At the very tail of a drone's hull, a removable 4 mm bulkhead carries the engine, and this part gives it something solid to be screwed to. The bulkhead's front face lies at y 2731 from the nose. Its M5 × 12 screws come from behind at x ±52, z 500 and x ±16, z 591, with z measured from the floor. The hull there is a 1.4 mm plastic skin about 130 mm wide and 177 mm high outside, which narrows toward the rear. Thrust is about 340 N and engine torque 17 N m, and the screws are undone at each engine service. The middle must stay open for a plate of equipment, leads and a fuel hose. We need 50 a year.

Screws that are undone often need metal threads, and a thin plastic skin needs the load spread round its whole edge. A bonded aluminium ring does both.

It is laser-cut from 8 mm 6061-T6 and tapped. With 4 mm of bulkhead under the head, an M5 × 12 screw reaches 8 mm into the ring, 1.6 diameters, so the thickness is fully used.

The rim is about 7 mm wide, which leaves the middle open. It grows into 18 mm round lugs only at the four screws. The outer edge follows the skin, but it is cut square and the skin tapers: the glue line is 0.1 mm at the ring's rear face and widens to about 0.7 mm at the crown and 1 mm at the sides by its front face. So it is bonded with a paste adhesive that fills 1 mm. Some 490 mm of edge, 8 mm deep, gives about 3,900 mm² of bond, so 340 N of thrust shears it by 0.09 MPa.

CAD program (OpenSCAD, mm):

```openscad
// Tail ring. Bonded in the tail; the firewall is screwed to its lugs.

$fn = 96;

SIDES = [1, -1];  // port, starboard
BOND = 0.1;
BODY_WALL = 1.4;
BODY_END = 2735;
BODY_FULL = [2.3, 2.5];  // how full the section is above and below its widest line
FIREWALL = 4;
FIREWALL_SCREWS = [for (p = [[52, 500], [16, 591]], side = SIDES) [side * p[0], p[1]]];
SCREW_HOLE = 5;
TAIL_RING = 8;
TAIL_RING_RIM = 7;
TAIL_RING_LUG = 18;

// Body sections that the ring's faces are set in from: half width, keel, widest line, crown
OUTER_SECTION = [64.615, 429.449, 504.8, 607.339];
INNER_SECTION = [64.957, 429.14, 504.15, 607.54];

// Points round a rounded section.
function oval(half, low, mid, high, full) =
    [for (a = [0:0.5:359.5])
        let (
            n = sin(a) > 0 ? full[0] : full[1],
            reach = sin(a) > 0 ? high - mid : mid - low,
            r = pow(pow(abs(cos(a)), n) + pow(abs(sin(a)), n), -1 / n)
        )
        [half * r * cos(a), mid + reach * r * sin(a)]];

// The outline of a frame, set into the body by wall.
module ring_within(section, wall) {
    offset(delta = -wall)
        polygon(oval(section[0], section[1], section[2], section[3], BODY_FULL));
}

module at_screws() {
    for (p = FIREWALL_SCREWS)
        translate(p) children();
}

y = BODY_END - FIREWALL - TAIL_RING;

translate([0, y + TAIL_RING, 0])
    rotate([90, 0, 0])
        linear_extrude(TAIL_RING)
            difference() {
                ring_within(OUTER_SECTION, BODY_WALL + BOND);
                difference() {
                    ring_within(INNER_SECTION, BODY_WALL + TAIL_RING_RIM);
                    at_screws() circle(d = TAIL_RING_LUG);
                }
                at_screws() circle(d = SCREW_HOLE);
            }
```
